- The point where a propane hose joins the fixed pipework of a fire table.
- It passes through a level steel shelf, 1.9 mm thick, by a slot 16.2 mm wide that is open at the rear. Datum: the shelf's upper face.
- From below comes the hose: a swivel nut with a 5/8-18 UNF thread and a 45 degree seat for a 3/8 in flare. The nut and its tail end 50 mm below the datum.
- From above comes a copper pipe, 8 mm outside, on the same axis. Its end is 8 mm above the datum.
- Gas at 2.74 kPa feeds a 1.8 mm jet and must not be throttled here.
- Someone may snag the hose: 100 N sideways.
- Damp air, and hoses changed over the years.
- 20,000 a year.

A thread and flare that must seal again after each hose change suit free-cutting brass C360, which also resists damp and brazes well to copper. The fitting is turned from 22 mm hexagon bar.

The 7 mm hexagon rests on the shelf and bridges the slot. Below it, 19 mm of body with a 5/8-18 thread has room for a lock nut under the shelf and about 9 mm of thread for the hose nut, then ends in the 45 degree flare.

A relief, 13.6 mm across, lets the thread run out at the hexagon. It is the weakest section: 100 N at 50 mm is 5 N·m, over 238 mm³ a stress of 21 MPa.

Above, a 12 mm spigot has a socket 8.1 mm wide and 7 mm deep. That leaves 0.05 mm round the pipe, a gap that draws in silver braze. The 6 mm bore has eleven times the jet's area, so it hardly throttles the gas.

The part in OpenSCAD (millimetres):

```openscad
// Hose fitting.

$fn = 96;

SOCKET_D = 8.1;
SOCKET_L = 7;
FLARE_D = 15.875;
FLARE_NOSE = 7.9;
FLARE_CONE = 13.5;
FLARE_L = 5.6;
FITTING_AF = 22;
FITTING_HEX = 7;
FITTING_THREAD = 19;
FITTING_BORE = 6;
SPIGOT_D = 12;

FITTING_TOP = FITTING_HEX + 1 + SOCKET_L;
RELIEF = 2.5;
RELIEF_D = 13.6;
FLARE_END = -FITTING_THREAD - FLARE_L;
FLARE_SEAT = FLARE_END + (FLARE_CONE - FLARE_NOSE) / 2;

eps = 0.01;

// (diameter, z) corners
profile = [
    [0, FLARE_END],
    [FLARE_NOSE, FLARE_END],
    [FLARE_CONE, FLARE_SEAT],
    [FLARE_CONE, -FITTING_THREAD],
    [FLARE_D, 1.2 - FITTING_THREAD],
    [FLARE_D, -RELIEF],
    [RELIEF_D, -RELIEF],
    [RELIEF_D, 0],
    [SPIGOT_D, 0],
    [SPIGOT_D, FITTING_TOP - 0.5],
    [SPIGOT_D - 1, FITTING_TOP],
    [0, FITTING_TOP],
];

module body() {
    rotate_extrude()
        polygon([for (p = profile) [p[0] / 2, p[1]]]);
}

module hexagon() {
    cylinder(d = FITTING_AF / cos(30), h = FITTING_HEX, $fn = 6);
}

difference() {
    union() {
        body();
        hexagon();
    }
    translate([0, 0, FLARE_END - eps])
        cylinder(d = FITTING_BORE, h = FITTING_TOP - FLARE_END + 2 * eps);
    translate([0, 0, FITTING_TOP - SOCKET_L])
        cylinder(d = SOCKET_D, h = SOCKET_L + eps);
}
```
